When a desk's folding leaf comes level, a hooked steel stay on each side catches a fixed pin. This part holds the pin to the desk's side. Datum: the pin's axis at the side's outer face, mm.

- The side is mahogany, 22 thick; its front edge is 10 in front of the pin.
- The pin is steel, 6 across and 16 long. Its inner end also sits in the wood.
- The stay, 5 thick, runs in a groove 11 deep between radii of 113 and 138.5. Their centre is 10 in front of the pin and 118 below it.
- The hook pulls forwards and down at 42° with 590 N, or an estimated 1,100 N if the leaf is dropped.
- A case wall slides past 1 from the outer face.
- A catch is let 12 deep into the inner face, from 45 above the pin upwards.
- 120 a year, two per desk.

The pull must reach sound wood on both sides of the groove without prising anything. A flat brass plate, 40 × 80 × 4, bridges the groove and can be let in below the side's face, clear of the sliding wall.

The pin presses into a hole reamed 0.02 under its size, 6 behind the plate's front edge. Even if the plate took the whole pull, the bearing stress would be 590 / (6 × 4) = 25 MPa.

Four countersunk 4 mm screws stand 33 above and below the pin, at 6 and 26 behind it. All miss the groove, and the upper heads end 37 up, below the catch. They work in shear: 590 / 4 = 148 N each, and about 190 N on the worst, because the pull passes 11 from their centre.

At 120 a year, laser-cutting from sheet needs no tooling. The corners have a 2.5 radius to suit a routed bed. Drilling, reaming and polishing finish it.

The model, in FreeCAD:

```python
"""Keeper. Bridges the stay's groove and carries the stop pin.

The origin is on the pin's axis in the plate's outer face, 0.5 below the side's outer face.
X runs backwards, Y up and Z out of the side.
"""

import FreeCAD as App
import Part
from FreeCAD import Vector

KEEPER_SCREW = (4, 16)
PLATE_R = 2.5
STAY_PIN = (6, 16)
PIN_GRIP = 0.02
CHEEK_T = 4
KEEPER_L, KEEPER_W, KEEPER_NOSE = 40, 80, 6               # the nose stands in front of the pin
KEEPER_SCREW_XS, KEEPER_SCREW_PITCH = (6, 26), 66


def two_holes(pitch, x=0):
    return [(x, pitch / 2), (x, -pitch / 2)]


KEEPER_HOLES = [hole for x in KEEPER_SCREW_XS for hole in two_holes(KEEPER_SCREW_PITCH, x)]


keeper = Part.makeBox(KEEPER_L, KEEPER_W, CHEEK_T, Vector(-KEEPER_NOSE, -KEEPER_W / 2, -CHEEK_T))
corners = [e for e in keeper.Edges if e.BoundBox.ZLength > CHEEK_T / 2]
keeper = keeper.makeFillet(PLATE_R, corners)

keeper = keeper.cut(Part.makeCylinder((STAY_PIN[0] - PIN_GRIP) / 2, CHEEK_T + 2, Vector(0, 0, -CHEEK_T - 1)))

screw_r = (KEEPER_SCREW[0] + 0.5) / 2
head_r = KEEPER_SCREW[0]
head_h = head_r - screw_r                                 # 90 degree countersink
for x, y in KEEPER_HOLES:
    keeper = keeper.cut(Part.makeCylinder(screw_r, CHEEK_T + 2, Vector(x, y, -CHEEK_T - 1)))
    keeper = keeper.cut(Part.makeCone(screw_r, head_r, head_h, Vector(x, y, -head_h)))

result = keeper
Part.show(result)
```
